Two angular-contact bearings, 50 by 80 by 16, share the front of a 24,000 rpm spindle shaft with 20 between their faces, where a ring already keeps the outer races apart. Something must do the same for the inner races, whose side faces reach from 50 to 59.6 across, and pass on the shaft nut's clamping force and up to 6.4 kN more when a tool is released. The difference in length between the two sets the bearings' preload, so it has to be controlled to microns; the need is 200 a year.

Preload depends on one thing here: that this ring is as long as its mate outside. So it is a plain tube of C45 with no feature that could spoil two parallel faces. It is turned from tube, and ground to the measured length of the outer ring, nominally 20.

The outside is 58, just inside the race's 59.6, so that the whole end face bears on the inner ring and nothing touches the cage. The bore is 50.1. It slides over the shaft's seat, yet stays nearly centred, which matters for balance at 24,000 rpm.

That leaves a section of 671 mm², of which the 0.5 chamfers on its edges leave 501 mm² as face. The 6.4 kN of a tool change adds 9.5 MPa in the ring and 12.8 MPa on its faces, so the ring hardly shortens and the preload holds. Nothing rubs on it, so it needs no hardening.

The model, in build123d:

```python
"""Inner spacer."""

from collections import namedtuple
from build123d import *

Seat = namedtuple("Seat", "face d depth cored fit over", defaults=(0, 0, False, 6))  # a round face or bore; over: cleared above the face
Turned = namedtuple("Turned", "outside bore holes keyseats grooves threads", defaults=((), (), (), (), ()))  # outlines: (d, z), z rising


def steps(z, *sections):
    """The outline of a stepped shaft or bore from z on; each section is (diameter, the z at which it ends)."""
    starts = [z, *(end for _, end in sections)]
    return [point for start, (d, end) in zip(starts, sections) for point in ((d, start), (d, end))]


def facing(way, x=0.0, y=0.0, z=0.0):
    """The face through a point that looks along "+X", "-Z" and so on. Its first axis is Y on an X face, else X."""
    normal = Vector(*(float(way[0] + "1") * (axis == way[1]) for axis in "XYZ"))
    return Plane((x, y, z), x_dir=(0, 1, 0) if way[1] == "X" else (1, 0, 0), z_dir=normal)


CENTRE = [(0, 0)]
LEAD_IN = 0.5
KEY_WIDTH = 5
KEY_LENGTH = 16
KEY_SUNK = 2.8
INNER_SPACER = Turned(steps(0, (58, 20)), steps(0, (50.1, 20)))


def outline(points, plane=Plane.XY, corner=0.0):
    """A sketch of a polygon, with rounded corners if wanted."""
    area = sum(a[0] * b[1] - a[1] * b[0] for a, b in zip(points, [*points[1:], points[0]]))
    with BuildSketch(plane) as sketch:
        Polygon(*(points if area > 0 else points[::-1]), align=None)
        if corner:
            fillet(sketch.vertices(), corner)
    return sketch.sketch


def revolved(section, face=Plane.XY):
    """A section (r, height) turned about the normal of a face."""
    return Solid.revolve(Face(Wire.make_polygon([face.from_local_coords((r, 0, height)) for r, height in section])), 360, Axis(face.origin, face.z_dir))


PITCH = {2.5: 0.45, 3: 0.5, 4: 0.7, 5: 0.8, 6: 1, 8: 1.25, 10: 1.5, 12: 1.75, 14: 1.5, 16: 2, 18: 1.5, 20: 2.5, 25: 1.5}


def thread_pitch(holes):
    return holes.fine or PITCH[holes.d]


def tap_drill(holes):
    return round(holes.d - thread_pitch(holes) + 0.01 * (holes.d == 8) - 0.01 * (holes.d == 12), 1)


def hole_section(holes):
    """A drilled, counterbored or tapped hole; a tap's hole goes three pitches deeper than its thread."""
    core = [(tap_drill(holes), -holes.depth)] if holes.tapped else []
    upper = [(holes.d, -holes.sink[1]), (holes.sink[0], 1)] if holes.sink else [(holes.d, 1)]
    return steps(-holes.depth - (3 * thread_pitch(holes) if holes.tapped else 0), *core, *upper)


def seat_section(seat):
    """A milled face or bore; a bore that fits has a lead-in."""
    mouth = [(seat.d, -LEAD_IN), (seat.d + 2 * LEAD_IN, 0)] if seat.fit else []
    return [(seat.d, -seat.depth), *mouth, (seat.d + 2 * LEAD_IN * seat.fit, seat.over + 0.01)]


def machine(*features):
    """Cuts seats and holes from the part that is being built."""
    tools = []
    for feature in features:
        points, spots = (seat_section(feature), CENTRE) if isinstance(feature, Seat) else (hole_section(feature), feature.spots)
        half = [(0, points[0][1]), *((d / 2, z) for d, z in points), (0, points[-1][1])]
        tools += [revolved(half, spot_face(feature.face, spot)) for spot in spots]
    if tools:
        add(tools, mode=Mode.SUBTRACT, clean=False)


def spot_face(face, spot):
    return Plane(face.from_local_coords(spot), face.x_dir, face.z_dir)


def broken(points, inside=False):
    """An outline (d, z) with a lead-in chamfer on each edge that stands out."""
    way = -1 if inside else 1
    padded = [(points[0][0] - way * 9, points[0][1]), *points, (points[-1][0] - way * 9, points[-1][1])]
    out = []
    for before, (d, z), after in zip(padded, padded[1:], padded[2:]):
        if before[1] == z and way * (d - before[0]) > 3 * LEAD_IN and after[0] == d:
            out += [(d - way * 2 * LEAD_IN, z), (d, z + LEAD_IN)]
        elif after[1] == z and way * (d - after[0]) > 3 * LEAD_IN and before[0] == d:
            out += [(d, z - LEAD_IN), (d - way * 2 * LEAD_IN, z)]
        else:
            out.append((d, z))
    return out


def turn(piece):
    """The revolve, grooves, keyseats and holes of a turned piece."""
    outside = broken(piece.outside)
    bore = broken(piece.bore, True) if piece.bore else [(0, outside[0][1]), (0, outside[-1][1])]
    revolve(outline([(d / 2, z) for d, z in [*outside, *bore[::-1]]], Plane.XZ), Axis.Z)
    for d, start, end in piece.grooves:
        crest = max(a[0] for a, b in zip(piece.outside, piece.outside[1:]) if a[1] < (start + end) / 2 < b[1])
        revolve(outline([(d / 2, start), (crest / 2 + 0.1, start), (crest / 2 + 0.1, end), (d / 2, end)], Plane.XZ), Axis.Z, mode=Mode.SUBTRACT)
    cut_keyseats(piece.keyseats)
    machine(*piece.holes)


def cut_keyseats(keyseats):
    for d, z in keyseats:
        with BuildSketch(facing("+X", d / 2 - KEY_SUNK, 0, z)) as slot:
            SlotOverall(KEY_LENGTH, KEY_WIDTH, rotation=90)
        extrude(slot.sketch, KEY_WIDTH, mode=Mode.SUBTRACT)


piece = INNER_SPACER

with BuildPart() as part:
    turn(piece)

result = part.part
```
